- Half of the hinge between two sections of a folding attic ladder; it lies flat on the upper section's stile. Four per ladder: 80,000 a year.
- Datum: the hinge pivot, with x along the stile away from the joint and y across the stile, into its width.
- Pivot: a rivet with a 6.2 mm tail, fixed tight in this part. The other half of the hinge turns on the rivet's shoulder, over this one.
- The pivot lies on the stile's edge, or 2 mm outside it. The stile is 82 mm wide, and its M6 threads are at (32.9, 19) and (105.7, 61).
- Load: 1.6 kN along x at the pivot with a 150 kg climber, and half as much again without yielding.
- The folded sections lie close, so it should be thin. Damp loft air.

The two threads and the pivot lie on one line, 30 degrees off the stile, so a straight flat strap joins them. It is blanked and pierced in one stroke from 3 mm S355, then zinc plated. The holes are 6.2 mm for the rivet, and 6.6 mm at 38 and 122 mm from it.

Because the strap leans, the load also bends it in its own plane. Across the strap the pull is 1600 x sin 30 = 800 N, which makes 30 N m at the first bolt. With a width of 26 mm the net section there has a modulus of 332 mm³: 91 MPa of bending and 24 MPa of tension. Half as much again brings about 173 MPa, half of yield.

Both ends are full rounds of 13 mm radius, so no corner stands out beyond the joint to catch a hand.

The model, in FreeCAD:

```python
"""Inner strap. The origin is the pivot; x runs along the strap, 30 degrees off the stile."""

import FreeCAD as App
import Part
from FreeCAD import Vector

STEEL = 3
BOLT_HOLE = 6.6
RIVET_D = 6.2
STRAP_W = 26
STRAP_BOLTS = (38, 122)

r = STRAP_W / 2
end = STRAP_BOLTS[1]
outline = Part.Wire([
    Part.LineSegment(Vector(0, -r, 0), Vector(end, -r, 0)).toShape(),
    Part.Arc(Vector(end, -r, 0), Vector(end + r, 0, 0), Vector(end, r, 0)).toShape(),
    Part.LineSegment(Vector(end, r, 0), Vector(0, r, 0)).toShape(),
    Part.Arc(Vector(0, r, 0), Vector(-r, 0, 0), Vector(0, -r, 0)).toShape(),
])
strap = Part.Face(outline).extrude(Vector(0, 0, STEEL))

holes = [Part.makeCylinder(RIVET_D / 2, STEEL)]
holes += [Part.makeCylinder(BOLT_HOLE / 2, STEEL, Vector(x, 0, 0)) for x in STRAP_BOLTS]

result = strap.cut(holes)
Part.show(result)
```
